This is the back half of a guide robot's torso shell, 500 a year, painted to match a front half that it meets at y 0 with a 0.8 mm gap. From the neck's axis and the floor, the front half's inner edge at the seam stands at about these half widths (height/half width, mm): 845/110, 895/109, 965/121, 1035/140, 1085/156, 1130/166, 1175/164, 1215/146, 1247/103, 1269/51, 1283/32; the waist below ends at z 813, and the shell stops at z 1291 under the head. Shoulder flanges of 40 mm turn on an axis along x at y 0, z 1130, a stop switch for a 22.3 mm hole belongs at x 0, z 1105, frame seats for M4 screws driven from outside lie at x ±35, y 68, z 910 and x ±48, y 55, z 1183, and people may push the back with 90 N. Four ABS posts of 20 mm, made apart and bonded inside the shell, reach to those seats; each has a 13 mm well, open to the outside, with a 4 mm floor for the screw's head and its 10 mm washer.

A shell 477 mm high and over 330 mm wide, at 500 a year, is a forming job: ABS with a 3 mm wall over a plug, trimmed and drilled on the mill, then painted.

It must come off the plug backward. The sides therefore lean in by 6 degrees from the seam, and nothing hooks under. Over most of its height the back stands about 95 mm behind the neck's axis, which leaves room for the frame seats at 55 and 68 mm and for the switch's body.

The trimmed edge lies at y 0.4, half of the seam's gap. The lower edge starts at z 813.8, so the waist gets the same 0.8 mm.

Each shoulder opening is half of a 48 mm hole, 4 mm clear of the turning flange. Four 13 mm holes open into the wells of the bonded posts and let the M4 screws and a driver in. The screws clamp the posts' floors to the frame seats, and the posts hold the shell: the holes alone would let the heads through. The switch has its standard 22.3 mm hole, in the middle of the back where a hand finds it.

The model, in build123d:

```python
"""Torso rear."""

import math
from bisect import bisect
from functools import cache
from itertools import accumulate
from build123d import *

def tan(degrees):
    return math.tan(math.radians(degrees))


FORMED = 3
SEAM = 0.8
BASE_R = 276
WAIST = [(143, 751), (132.5, 791), (123, 813)]
WAIST_TOP = WAIST[-1][1]
TORSO = [(800, 117, 112, 112, 2.1), (845, 111, 101, 101, 2.2), (895, 110, 94, 92, 2.3), (965, 122, 95, 90, 2.6), (1035, 141, 94, 92, 3), (1085, 157, 81, 93, 3.5),
         (1130, 167, 68, 93, 3.6), (1175, 165, 54, 86, 3.3), (1215, 147, 43, 74, 3.1), (1247, 104, 35, 58, 2.6), (1269, 52, 31, 40, 2.2), (1283, 33, 29, 31, 2.1), (1303, 31, 28, 28, 2.1)]
TORSO_Z, TORSO_TOP, TORSO_FLASH = WAIST_TOP + SEAM, 1291, 8
SHOULDER_Z, SHOULDER_HOLE = 1130, 48
STOP_Z, STOP_HOLE = 1105, 22.3  # IEC 60947-5-1 mounting hole
FLANGE_HOLE = 20
HEM_FORMER, HIP_FORMER, CHEST_FORMER = (315, 170, 182, 178, 70, 70), (685, 130, 130, 130, 50, 36), (890, 100, 68, 0, 35, 0)
POST_WELL = 13
YOKE_FRONT = -35
YOKE_REAR = 55
YOKE_POST_Z = 1183
CHEST_POST_X, NAPE_POST_X = 88, 48
SHELL_POSTS = {
    "Hem post": ("skirt", (HEM_FORMER[4], -HEM_FORMER[2], HEM_FORMER[0] - FLANGE_HOLE), (0, -1, 0)),
    "Hem well": ("skirt", (HEM_FORMER[4], HEM_FORMER[2], HEM_FORMER[0] + FLANGE_HOLE), (0, 1, 0)),
    "Hem stud": ("skirt", (HEM_FORMER[3], HEM_FORMER[5], HEM_FORMER[0] + FLANGE_HOLE), (1, 0, 0)),
    "Hip post": ("skirt", (HIP_FORMER[4], -HIP_FORMER[2], HIP_FORMER[0] - FLANGE_HOLE), (0, -1, 0)),
    "Hip well": ("skirt", (HIP_FORMER[4], HIP_FORMER[2], HIP_FORMER[0] + FLANGE_HOLE), (0, 1, 0)),
    "Hip stud": ("skirt", (HIP_FORMER[3], HIP_FORMER[5], HIP_FORMER[0] + FLANGE_HOLE), (1, 0, 0)),
    "Waist post": ("torso", (CHEST_FORMER[4], -CHEST_FORMER[2], CHEST_FORMER[0] - FLANGE_HOLE), (0, -1, 0)),
    "Waist well": ("torso", (CHEST_FORMER[4], CHEST_FORMER[2], CHEST_FORMER[0] + FLANGE_HOLE), (0, 1, 0)),
    "Chest post": ("torso", (CHEST_POST_X, YOKE_FRONT, YOKE_POST_Z), (0, -1, 0)),
    "Nape well": ("torso", (NAPE_POST_X, YOKE_REAR, YOKE_POST_Z), (0, 1, 0)),
}
UP = (Align.CENTER, Align.CENTER, Align.MIN)
CUT = Mode.SUBTRACT


def section(plane, half, high, n, slope=0.0, whole=False):
    """An outline on the plane, half to each side and high above its base line, or whole. n: 2 an ellipse, 4 nearly square. Its sides lean in by slope."""
    edges = []
    for top in (high, -high)[:1 + whole]:
        lean = slope * high
        turns = [k * math.pi / 400 for k in range(401)]
        rise = [math.sin(t) ** (2 / n) if 0 < k < 400 else 0 for k, t in enumerate(turns)]
        fine = [Vector((half - lean * r) * math.copysign(abs(math.cos(t)) ** (2 / n), math.cos(t)), top * r) for t, r in zip(turns, rise)]
        run = [0, *accumulate((b - a).length for a, b in zip(fine, fine[1:]))]
        spots = [(bisect(run, s := run[-1] * k / 12) - 1, s) for k in range(1, 12)]
        points = [fine[0], *(fine[i] + (fine[i + 1] - fine[i]) * ((s - run[i]) / (run[i + 1] - run[i])) for i, s in spots), fine[-1]]
        ways = [Vector(-lean, way * top).normalized() * (run[-1] / 12) for way in (1, -1)]
        edges.append(Edge.make_spline(points, ways, parameters=list(range(13)), scale=False))
    return plane * Wire(edges if whole else [*edges, Edge.make_line((-half, 0), (half, 0))])


def even(rows, count=22):
    """Rows at even steps, on curves that pass through the given ones and never overshoot them."""
    steps = [math.hypot(b[0] - a[0], max(abs(v - u) for u, v in zip(a[1:], b[1:]))) for a, b in zip(rows, rows[1:])]
    rates = [[(v - u) / h for u, v in zip(a, b)] for a, b, h in zip(rows, rows[1:], steps)]
    slopes = [rates[0], *([2 * p * q / (p + q) if p * q > 0 else 0 for p, q in zip(a, b)] for a, b in zip(rates, rates[1:])), rates[-1]]
    out = []
    for i in range(count):
        s, k = i * sum(steps) / (count - 1), 0
        while k < len(steps) - 1 and s > steps[k]:
            s, k = s - steps[k], k + 1
        t, h = s / steps[k], steps[k]
        out.append([(1 + 2 * t) * (1 - t) ** 2 * a + t * (1 - t) ** 2 * h * p + t * t * (3 - 2 * t) * b + t * t * (t - 1) * h * q for a, b, p, q in zip(rows[k], rows[k + 1], slopes[k], slopes[k + 1])])
    return out


def holes(plane, points, d, depth=None):
    """What a drill takes out at these points: depth deep behind the plane, or right through."""
    plug = Solid.make_cylinder(d / 2, depth or 4000, Plane((0, 0, -(depth or 2000))))
    return [plane.location * Pos(*p) * plug for p in points]


@cache
def torso_form(side):
    """The room inside the front (-1) or rear (1) half of the torso, running on past the seam."""
    planes = lambda z: Plane((0, -side * TORSO_FLASH, z), x_dir=(side, 0, 0), z_dir=(0, 0, 1))
    return Solid.make_loft([section(planes(z), half, (rear if side > 0 else front) + TORSO_FLASH, n, tan(6)) for z, half, front, rear, n in even(TORSO, 30)])


def torso_half(side):
    with BuildPart() as half:
        add(Solid.thicken(torso_form(side).faces().sort_by(SortBy.AREA)[-1], FORMED).to_splines(degree=8, tolerance=0.005))
        with Locations((0, side * (BASE_R + SEAM) / 2, TORSO_Z)):
            Box(2 * BASE_R, BASE_R, TORSO_TOP - TORSO_Z, align=UP, mode=Mode.INTERSECT)
        add(holes(Plane.YZ, [(0, SHOULDER_Z)], SHOULDER_HOLE), mode=CUT)
    return half.part


def post_points(*names):
    return [(side * SHELL_POSTS[name][1][0], SHELL_POSTS[name][1][2]) for name in names for side in (1, -1)]


with BuildPart() as torso:
    add(torso_half(1))
    add(holes(Plane.XZ, [(0, STOP_Z)], STOP_HOLE), mode=CUT)
    add(holes(Plane.XZ, post_points("Waist well", "Nape well"), POST_WELL), mode=CUT)

result = torso.part
```
